The welded stand of our measuring machine needs threaded points for its M16 levelling spindles and M16 anti-tip bolts. Each point sits on the outside of a square steel tube, 80 × 80 with 8 mm walls and 12 mm corner radii, so the flat face is 56 mm wide. The tube has an 18 mm hole through both walls on the axis of the thread, and the spindle runs on into it.

A locknut, 24 mm across flats and 8 mm thick, tightens against the outer face. The spindle's thread starts 40 mm from the tube's face, and your part and the nut must both fit in that length. The worst point carries 12 kN, always pressing the part towards the tube. Indoor use. We need seven per machine, 1,400 a year.

The tube wall is only 8 mm thick and already drilled to 18 mm, so the thread needs its own metal. I use a square of S235 plate, which welds to the tube without special care.

It is 50 mm wide on a 56 mm flat, which leaves 3 mm each side for a fillet weld before the tube's corner curves away. The load presses the plate against the tube, so the weld only locates it.

The plate is 16 mm thick, one thread diameter. That gives eight turns of M16, or 1.5 kN a turn at 12 kN. With the 8 mm nut it takes 24 of the 40 mm available. The thread goes right through, because the spindle continues into the tube, and both faces stay flat for tube and nut.

The outline is cut from plate with 4 mm corner radii, then the hole is tapped.

CAD program (FreeCAD, mm):

```python
"""Stand boss."""

import FreeCAD as App
import Part
from FreeCAD import Vector

UP = Vector(0, 0, 1)
BOSS = 50
BOSS_T = 16
SPINDLE_D = 16


def make_stand_boss():
    boss = Part.makeBox(BOSS, BOSS, BOSS_T, Vector(-BOSS / 2, -BOSS / 2, 0))
    corners = [
        e for e in boss.Edges
        if abs(e.Vertexes[0].Z - e.Vertexes[-1].Z) > BOSS_T / 2
    ]
    boss = boss.makeFillet(4, corners)
    return boss.cut(Part.makeCylinder(SPINDLE_D / 2, BOSS_T, Vector(0, 0, 0), UP))


result = make_stand_boss()
Part.show(result)
```
